Two uprights carry the hood of a feeding cell, with its lights and cameras. This is the right one. Heights are from the top of the foot plate to which it is welded.

- The hood reaches forward and bends each upright with about 100 N m. Sway blurs the cameras.
- A front wall and a rear skin lie against it, 100 mm apart. A side sheet covers its outer face.
- Door hinges: 4.8 mm tapping screws from the front at 185, 229, 780 and 824 mm, 21.5 mm from the outer face.
- Rear skin: the same screws at 590 and 1,140 mm, 25 mm from the outer face. The skin bends forward at 1,243 mm.
- Cross beams are welded to the inner face at 480 and 1,005 mm, and a hood beam to the front at 1,062 mm.
- Cable ties for 6.5 mm holes: inner face, 35.5 mm behind the front, every 220 mm from 150 to 1,030 mm.

Sway matters more than strength, so the section should be deep in the direction in which the hood overhangs. A 50 × 100 × 2 mm tube in S235 fills the 100 mm between wall and skin. Stood that way it has 75 cm⁴, about three times what it has across, and 100 N m gives only about 7 MPa.

It is sawn to 1,240 mm, which ends just below the skin's bend. A closed tube also gives flat faces on all sides for the beams and sheets.

All holes are drilled in a jig before welding. The six for tapping screws are 3.8 mm, which lets a 4.8 mm screw cut its own thread in the 2 mm wall, so nothing is tapped. Five 6.5 mm holes up the inner face take the cable ties.

The model, in build123d:

```python
"""Right upright, from the middle of the tube: the foot plate's top is at z = -620, the front faces -y and the outer face +x.

The constants give heights from the floor, which lies 710 below the foot plate's top.
"""

from functools import cache
from build123d import *

PILOT = {2.9: 2.3, 4.2: 3.3, 4.8: 3.8}  # for ISO 7049 tapping screws in steel of 1.5 to 2
HALF_W = 531
SKIN = 1.5
FRAME_TOP = 685
DECK_T = 15
DECK = FRAME_TOP + DECK_T
PLATE_T = 10
TIE_HOLE = 6.5
RUN_Y = 103
UPRIGHT_TIE_Z = range(860, 1741, 220)
WALL_Y = 66
INNER_W = HALF_W - SKIN
UPRIGHT, UPRIGHT_TOP = (50, 100), 1950
UPRIGHT_X = INNER_W - UPRIGHT[0] / 2
ROOF_SCREW_Z = (1300, 1850)
HINGE_HOLES = 44
HINGE_FIXED_HOLE = 23
DOOR_HINGE_Z = (917, 1512)
X, Y, Z = Vector(1, 0, 0), Vector(0, 1, 0), Vector(0, 0, 1)
DOWN = (Align.CENTER, Align.CENTER, Align.MAX)
CUT = Mode.SUBTRACT
SIDES = (-1, 1)


def at(x=0, y=0, z=0, up=Z, along=None):
    """A place whose own z points along up; on an upright face its y points to the sky."""
    return Plane((x, y, z), x_dir=along or (Z.cross(up) if abs(up.Z) < 0.999 else X), z_dir=up).location


def outline(points, plane=Plane.XY):
    """A sketch through points; a third number rounds that corner."""
    with BuildSketch(plane) as sketch:
        Polygon(*[p[:2] for p in points], align=None)
        for x, y, radius in [p for p in points if len(p) == 3]:
            fillet(sketch.vertices().sort_by_distance((x, y, 0))[0], radius)
    return sketch.sketch


def oblong(width, length, radius=0, x=0, y=0):
    return [(x + i * width / 2, y + j * length / 2, radius)[:3 if radius else 2] for i, j in ((-1, -1), (1, -1), (1, 1), (-1, 1))]


def slab(points, low, high, plane=Plane.XY, mode=Mode.ADD, taper=0):
    extrude(outline(points, plane.offset(low)), amount=high - low, taper=taper, mode=mode)


def tube(width, depth, wall, length):
    slab(oblong(width, depth, 2 * wall), -length / 2, length / 2)
    slab(oblong(width - 2 * wall, depth - 2 * wall, wall), -length / 2, length / 2, mode=CUT)


def drill(places, diameter, depth):
    with Locations(*places):
        Cylinder(diameter / 2, depth, align=DOWN, mode=CUT)


HINGE_ROWS = [j * HINGE_HOLES / 2 for j in SIDES]
UPRIGHT_LENGTH = UPRIGHT_TOP - DECK - PLATE_T
UPRIGHT_AT = (WALL_Y + SKIN + UPRIGHT[1] / 2, UPRIGHT_TOP - UPRIGHT_LENGTH / 2)
HINGE_SCREW_X = HALF_W - HINGE_FIXED_HOLE
HINGE_SCREW_Z = [z + row for z in DOOR_HINGE_Z for row in HINGE_ROWS]


@cache
def make_right_upright():
    with BuildPart() as upright:
        tube(*UPRIGHT, 2, UPRIGHT_LENGTH)
        drill([at(HINGE_SCREW_X - UPRIGHT_X, -UPRIGHT[1] / 2, z - UPRIGHT_AT[1], -Y) for z in HINGE_SCREW_Z], PILOT[4.8], 2)
        drill([at(0, UPRIGHT[1] / 2, z - UPRIGHT_AT[1], Y) for z in ROOF_SCREW_Z], PILOT[4.8], 2)
        drill([at(-UPRIGHT[0] / 2, RUN_Y - UPRIGHT_AT[0], z - UPRIGHT_AT[1], -X) for z in UPRIGHT_TIE_Z], TIE_HOLE, 2)
    return upright.part


result = make_right_upright()
```
